The upright slide of a welding gantry has its motor on top, inside a sheet-steel hood that is still open above and in front. This part closes both openings against dust and spatter.

- Hood: a channel of 1.5 mm sheet, 177 mm wide inside and 111 mm deep. Datum: its back face and top edge.
- The motor's top is 37 mm below the top edge. Motor and bracket reach 100.5 mm forward of the back face.
- The slide's end block begins 233 mm below the top edge.
- The torch arm passes in front, from 129.5 mm forward, and rises to 193 mm below the top edge.
- No load beyond its own weight; it travels with the slide.
- Ten a year.

One strip with one bend covers both openings: a lid, then an apron hanging down in front. It leaves two slots, at the apron's foot and behind the lid, which are closed as given below. Two separate pieces would need another seam just where spatter lands.

The apron has to pass between the motor bracket and the torch arm. Its outer face is 111 mm forward, flush with the hood's side edges. That leaves 9 mm inside to the bracket and 18.5 mm outside to the arm. It hangs 231 mm down, past the motor and most of the bracket, and stops 2 mm above the end block. At 225 mm it would leave a slot of 8 mm, open to dust and spatter. Even 2 mm lets dust in, so after coating a self-adhesive silicone foam strip, 6 mm thick and 10 mm high, is stuck inside the apron's foot, standing 3 mm below it. The end block reaches 108.5 mm forward, so 5 mm of the strip's thickness rests on it, squeezed by 1 mm, and 3 mm stays free to the bracket.

The piece goes between the hood's sides and is welded along their edges. At 177 mm wide, exactly the room there, it might jam. It is therefore 176.5 mm wide, for 0.25 mm of play a side. The lid stops 1.5 mm short of the hood's back sheet, to clear the inside radius of the hood's bends. The slot left there would let dust in, so it is filled with seam sealer after coating.

It is DC01, 1.5 mm thick like the hood, so that the two weld evenly and can be coated together. Laser cutting and a press brake suit ten a year.

CAD program (FreeCAD, mm):

```python
"""Z hood top."""

import math

import FreeCAD as App
import Part
from FreeCAD import Vector

SHEET = 1.5
HOOD_W = 180
HOOD_D = 111
HOOD_APRON = 231  # ends 2 mm above the slide's end block
HOOD_PLAY = 0.25  # a side, between the hood's sides


def make_z_hood_top():
    """After coating, a foam strip closes the slot at the apron's foot, and seam sealer the one behind the lid."""
    width = HOOD_W - 2 * (SHEET + HOOD_PLAY)
    inner, outer = SHEET, 2 * SHEET  # bend radii
    bend_x, bend_z = -HOOD_D + outer, -outer

    def at(x, z):
        return Vector(x, -width / 2, z)

    def bend(radius):
        d = radius * math.sqrt(0.5)
        return Part.Arc(
            at(bend_x, bend_z + radius),
            at(bend_x - d, bend_z + d),
            at(bend_x - radius, bend_z),
        ).toShape()

    def line(a, b):
        return Part.LineSegment(at(*a), at(*b)).toShape()

    profile = Part.Wire([
        line((-2 * SHEET, 0), (bend_x, 0)),
        bend(outer),
        line((-HOOD_D, bend_z), (-HOOD_D, -HOOD_APRON)),
        line((-HOOD_D, -HOOD_APRON), (-HOOD_D + SHEET, -HOOD_APRON)),
        line((-HOOD_D + SHEET, -HOOD_APRON), (-HOOD_D + SHEET, bend_z)),
        bend(inner),
        line((bend_x, -SHEET), (-2 * SHEET, -SHEET)),
        line((-2 * SHEET, -SHEET), (-2 * SHEET, 0)),
    ])
    return Part.Face(profile).extrude(Vector(0, width, 0))


result = make_z_hood_top()
Part.show(result)
```
